- Crossbar of the ballast carrier on a tractor's front hitch.
- Datum: middle of the bar; y across the tractor.
- Six cast weights of about 19 kg, each 80 mm thick, hang on it: three a side, side by side from y 215 outward. Their hooks sit on its top and take a bar just under 62 mm wide.
- Two arms from the hitch, 12 mm thick, hold it at y ±203 to 215.
- Two plates, 8 mm thick, at y ±47 to 55 carry another 260 kg, centred 540 mm ahead of the bar.
- A plate closes each end and keeps the weights on.
- Bumps triple the loads.
- Rain and mud; one a tractor, 100 a year.

The load ahead of the bar settles its section, because it twists the bar between the plates and the arms: 260 × 9.81 × 0.54 / 2 = 0.69 kN m a side, or 2.1 kN m over bumps. A closed tube is the light answer to twist. In 60 × 80 × 4 mm the shear stress is 2.1 kN m / (2 × 56 × 76 × 4 mm³), about 60 MPa, which S355 bears easily.

The weights outside the arms matter little. Three of them, tripled by bumps, bend the tube by about 0.2 kN m, or 9 MPa.

The 60 mm width leaves 2 mm in the hooks. The length is 2 × (215 + 3 × 80 + 4) = 918 mm, so three weights fit each side with 4 mm to spare before the end plate.

It is standard tube, sawn square. Arms and plates slide over it and are welded, so it needs no holes.

The model, in OpenSCAD:

```openscad
// Wide weight bar.

$fn = 96;

ARM_IN = 216;
WEIGHT_T = 80;
WEIGHT_BAR = [60, 80, 4];
BARS = [[-1916, 458, 55], [-1629, 458, 55], [-1282, 346, ARM_IN - 1]];  // x, z, and where the first weight starts across
eps = 0.01;

function bar_length(bar) = 2 * (bar[2] + 3 * WEIGHT_T + 4);

module rounded_rectangle(w, h, r) {
    offset(r = r)
        square([w - 2 * r, h - 2 * r], center = true);
}

// Rectangular tube along y about the origin; size is along x, along z, and the wall.
module box_tube(size, length) {
    w = size[0];
    h = size[1];
    wall = size[2];
    rotate([90, 0, 0])
        difference() {
            linear_extrude(height = length, center = true)
                rounded_rectangle(w, h, 2 * wall);
            linear_extrude(height = length + 2 * eps, center = true)
                rounded_rectangle(w - 2 * wall, h - 2 * wall, wall);
        }
}

box_tube(WEIGHT_BAR, bar_length(BARS[2]));
```
